In a robot's lift drive, a pinion on the gearbox turns a cross shaft through this gear. The shaft drives the belts that raise the load.

- The pinion has 25 teeth of module 2.5, 20 degree pressure angle, and is 25 mm wide.
- Shaft centres: 68.75 mm.
- The speed must drop by 1.2 to 1.
- The cross shaft is 30 mm in diameter with an 8 mm wide parallel key, 32 mm long. It has no shoulder near the gear.
- Torque on the shaft is 64 N m at the motor's rating and 115 N m at peak, at 100 rpm, in both directions.
- The gear lies in the path that holds the load when the brake is on.
- It runs under a guard.
- One per robot, 300 a year.

The ratio and the pinion give 30 teeth and a 75 mm pitch circle. At 115 N m the teeth carry 115 / 0.0375 = 3.07 kN. On a 25 mm face with a form factor of 0.36 that is 3,070 / (25 x 2.5 x 0.36) = 136 MPa in bending.

C45 takes this, and its teeth can be induction hardened against wear. That matters because they hold a hanging load. The blank is turned, the teeth are hobbed and the keyway broached. The bore is ground last, after hardening. The teeth are thinned slightly for backlash.

A 54 mm hub, 12 mm long, extends the bore to 37 mm, so the 32 mm key lies inside over its whole length. With no shoulder to locate the gear, an M6 set screw in the hub presses on the key and holds it endways. If the screw worked loose, the gear could slide out of mesh and drop the load, so it goes in with thread lock.

The model, in FreeCAD:

```python
"""Lift wheel."""

import math
import FreeCAD as App
import Part
from FreeCAD import Vector

KEYS = {14: (5, 5, 3), 20: (6, 6, 3.5), 30: (8, 7, 4)}  # DIN 6885 by shaft: width, height, depth in the shaft
KEY_PLAY = 0.04


def polar(r, degrees, z=0):
    return Vector(r * math.cos(math.radians(degrees)), r * math.sin(math.radians(degrees)), z)


SHAFT_D = 30
MODULE = 2.5
WHEEL_TEETH = 30
GEAR_W = 25
GEAR_HUB = 12
BACKLASH = 0.15


def keyed_bore(part, d, depth):
    """A hub's bore with its DIN 6885 keyway toward x."""
    w, h, deep = KEYS[d]
    width = w + KEY_PLAY
    bore = Part.makeCylinder(d / 2, depth)
    keyway = Part.makeBox(d / 2 + h - deep + 0.3, width, depth, Vector(0, -width / 2, 0))
    return part.cut(bore).cut(keyway)


def spur_gear(teeth, bore):
    """Involute teeth, 20 degrees, on a keyed hub; one tooth points along x."""
    r, pressure = MODULE * teeth / 2, math.radians(20)
    base, root, tip = r * math.cos(pressure), r - 1.25 * MODULE, r + MODULE
    involute = lambda a: math.tan(a) - a
    half = lambda q: math.degrees((math.pi * MODULE / 2 - BACKLASH) / (2 * r) + involute(pressure) - involute(math.acos(min(base / q, 1))))
    radii = [root, *(base + (tip - base) * f for f in (0.02, 0.15, 0.4, 0.7, 1))]

    def flank(a, s):
        curve = Part.BSplineCurve()
        curve.interpolate([polar(q, a + s * half(q), GEAR_HUB) for q in radii])
        return curve.toShape()

    def arc(q, start, middle, end):
        return Part.Arc(polar(q, start, GEAR_HUB), polar(q, middle, GEAR_HUB), polar(q, end, GEAR_HUB)).toShape()

    edges = []
    for k in range(teeth):
        a, b = 360 * k / teeth, 360 * (k + 1) / teeth
        edges += [
            flank(a, -1),
            arc(tip, a - half(tip), a, a + half(tip)),
            flank(a, 1),
            arc(root, a + half(root), (a + b) / 2, b - half(root)),
        ]
    gear = Part.Face(Part.Wire(edges)).extrude(Vector(0, 0, GEAR_W))
    hub = Part.makeCylinder((bore + 24) / 2, GEAR_HUB)
    gear = gear.fuse(hub).removeSplitter()
    return keyed_bore(gear, bore, GEAR_HUB + GEAR_W)


wheel = spur_gear(WHEEL_TEETH, SHAFT_D)
# a set screw over the key
wheel = wheel.cut(Part.makeCylinder(6 / 2, 12, Vector(SHAFT_D / 2 + 12, 0, GEAR_HUB / 2), Vector(-1, 0, 0)))

result = wheel
Part.show(result)
```
